A toy car's bumper has a hole at its right-hand corner for a dummy fog lamp, which doesn't light. Measure from the lamp's centre: x outward from the car's middle, z up.

- Hole corners: (-4.1, 3.5), (3.4, 3.7), (3.6, -3.4) and (-2.9, -3.4), each rounded by 0.8.
- The bumper skin is ABS, about 2.4 thick at the centre. Its inner face is flat and falls back by 0.15 mm for each millimetre outward. Along the hole's outer edge, from z -3.3 to 2.5, its front is sunk by 0.5 for a dummy duct.
- Behind the skin, a grille's backing ends at x -5.6 beside the lamp; over the lamp it runs on outward, above z 5.9.
- The lamp must not come out forward, even when a child pulls at it, and must not meet a wall before the bumper's middle does, which stands 5 further forward than the skin at the lamp.
- Until the bumper is closed, both faces of its skin can be reached.
- Number needed: 200,000 a year.

A small piece at a child's fingertips must be unable to leave through its own hole. So it goes in from behind and has a flange, 9.4 x 8.9 mm and 1.1 mm thick, that overlaps the hole by at least 0.8 mm all round. Cement holds it against the skin, and a pull only presses the flange tighter. The flange follows the sloping inner face, so it bears over its whole area.

The plug fills the hole with 0.07 mm a side. Its face lies about 0.6 mm behind the skin at the centre. On it stands a 5 mm round lens in a sunk ring 6.2 mm across, its front edge rounded by 0.8 mm. The lens ends about level with the skin, at most 0.3 mm proud, so the bumper's middle meets a wall first. Only beside the duct does more of the lamp show: at the hole's edge the plug's face stands 0.5 mm proud of the duct's floor and the lens 1.1 mm, still 5 mm behind the bumper's middle.

It is moulded in coloured ABS, like the bumper, so the two cement well and no paint is needed.

The model, in FreeCAD:

```python
"""Right fog lamp, drawn as it lies in the car: x across from the car's middle, negative on the right, y toward the tail from the door seam, z up from the floor.

The lamp's centre, from which the brief measures, is at x -25.6, z 26.3. The left lamp is built first and then mirrored.
"""

import math
import FreeCAD as App
import Part
from FreeCAD import Vector

SEAT = 0.07  # a side, where trim or a lamp is cemented in
SNOUT_INSIDE = [(10, -105.2), (40.2, -104.8), (41.3, -103.4), (48, -87)]  # z, y of the prow
SNOUT_SWEEP = 0.15  # how the front falls back toward each side
FOG_LAMP = (25.6, 26.3)


def inset(points, by):
    """A polygon's points with every side moved inward."""
    turn = math.copysign(1, sum(a[0] * b[1] - b[0] * a[1] for a, b in zip(points, [*points[1:], points[0]])))
    moved = []
    for a, b, c in zip([points[-1], *points], points, [*points[1:], points[0]]):
        one, two = bearing(a, b) + turn * math.pi / 2, bearing(b, c) + turn * math.pi / 2
        reach = by / (1 + math.cos(two - one))
        moved.append((b[0] + reach * (math.cos(one) + math.cos(two)), b[1] + reach * (math.sin(one) + math.sin(two))))
    return moved


def bearing(a, b):
    return math.atan2(b[1] - a[1], b[0] - a[0])


def snout_room(back=0):
    sections = []
    for z, prow in SNOUT_INSIDE:
        x, y = 31 - 0.02 * z, prow + back
        side = [(x, y + SNOUT_SWEEP * x), (x + 3.6, y + 9.5), (x + 10, y + 26), (x + 10, -28)]
        points = [(0, y), *side, *[(-px, py) for px, py in side[::-1]], (0, y)]
        sections.append(Part.makePolygon([Vector(px, py, z) for px, py in points]))
    return Part.makeLoft(sections, True, True)


FOG_PLATE = [(21.5, 29.8), (29, 30), (29.2, 22.9), (22.7, 22.9)]
FOG_FACE_Y = -102.9


def make_left_fog_lamp():
    """Cemented in from behind, up to its flange."""
    corners = [Vector(x, FOG_FACE_Y, z) for x, z in inset(FOG_PLATE, SEAT)]
    plate = Part.Face(Part.makePolygon([*corners, corners[0]])).extrude(Vector(0, -98 - FOG_FACE_Y, 0))
    plate = plate.makeFillet(0.8, [e for e in plate.Edges if e.BoundBox.YLength > 1])

    x, z = FOG_LAMP
    recess = Part.makeCylinder(6.2 / 2, 0.5, Vector(x, FOG_FACE_Y, z), Vector(0, 1, 0))
    lens = Part.makeCylinder(5 / 2, 1.1, Vector(x, FOG_FACE_Y + 0.5, z), Vector(0, -1, 0))
    lens = lens.makeFillet(0.8, [e for e in lens.Edges if e.CenterOfMass.y < FOG_FACE_Y - 0.5])
    lamp = plate.cut(recess).fuse(lens)

    flange = Part.makeBox(30 - 20.6, 14, 30.9 - 22, Vector(20.6, -112, 22)).common(snout_room(0.05))
    return lamp.fuse(flange).removeSplitter().cut(snout_room(1.15)).removeSplitter()


part = make_left_fog_lamp()

result = part.mirror(Vector(0, 0, 0), Vector(1, 0, 0))
Part.show(result)
```
